- One of two side members that join a mower's tilting engine deck and its cutting head to the pivot.
- Datum: the pivot's axis; distances forward and down.
- Pivot boss: 36 mm outside diameter, to be welded in.
- Two 50 mm square deck tubes butt against its inner face, centred 320 and 530 forward, 94 down.
- Deck plate, 4 mm thick: top face 65 down, from 55 to 575 forward, edge against the inner face.
- Head tube, 50 mm square, runs across above its front end: centre 810 forward, 5 down.
- Room: 19 mm between the deck's edge and the chassis wall.
- Load: in the worst bump the head presses down with 1.7 kN per arm, 1,020 forward.
- Swings about 10 degrees. Outdoors.
- 300 a year.

The arm is a beam on edge in a narrow gap, so a flat plate suits it: 6 mm S355, laser-cut, leaving 13 mm to the wall. Being flat, one piece serves both sides.

The outline follows what it joins. It covers the ends of both deck tubes with a margin for welding, and its top edge stands 4 mm above the deck as a rim, which leaves a corner for the deck's weld. At the front a step fits behind and under the head tube, so the tube is welded on two faces and rests on the arm.

The weakest place is just ahead of the deck, 66 mm high and about 400 mm behind the load. There 1.7 kN gives 680 Nm; on 6 x 66² / 6 = 4,356 mm³ that is 156 MPa, under half the yield. Large radii keep that stretch free of notches. The hole is 36.4 mm, so that the boss drops in.

The part in CadQuery (millimetres):

```python
"""Lift arm. Runs just inside the chassis wall, from the pivot along the deck's edge to the head's tube.

Drawn from the machine's origin, with y to the rear and z up; the pivot's axis is at y = 130, z = 385.
"""

import cadquery as cq

PIVOT = (130, 385)
ROTOR = (-890, 275)
BOX_TUBE = 50
DECK_Z = 320
DECK_Y = (-445, 75)
SHELF_Z = 410
SHELF_T = 5
ARM_T = 6
ARM_RIM = 4
BOSS_D = 36
HOOD_BACK = 185
HEAD_TUBE = (ROTOR[0] + HOOD_BACK + BOX_TUBE / 2, SHELF_Z - SHELF_T - BOX_TUBE / 2)


def outline(corners):
    """A closed outline; a corner (u, v, r) is rounded."""
    points = [c[:2] for c in corners]
    sketch = cq.Sketch().polygon(points + points[:1])
    for corner in corners:
        if len(corner) > 2:
            nearest = cq.selectors.NearestToPointSelector((*corner[:2], 0))
            sketch = sketch.vertices(nearest).fillet(corner[2]).reset()
    return sketch


rim, (y, z), half = DECK_Z + ARM_RIM, HEAD_TUBE, BOX_TUBE / 2
profile = (
    outline([(PIVOT[0] + 28, PIVOT[1] + 28, 26), (PIVOT[0] - 16, PIVOT[1] + 28, 30), (-30, rim, 60), (DECK_Y[0] - 30, rim, 60),
             (y + half + 24, z + 12, 30), (y + half, z + 12), (y + half, z - half), (y - 19, z - half), (y - 19, 330, 10),
             (-470, 254, 200), (-190, 238, 400), (20, 238, 60), (PIVOT[0] + 28, 372, 30)])
    .push([PIVOT])
    .circle((BOSS_D + 0.4) / 2, mode="s")
    .reset()
)
arm = cq.Workplane("YZ").placeSketch(profile).extrude(ARM_T)

result = arm
```
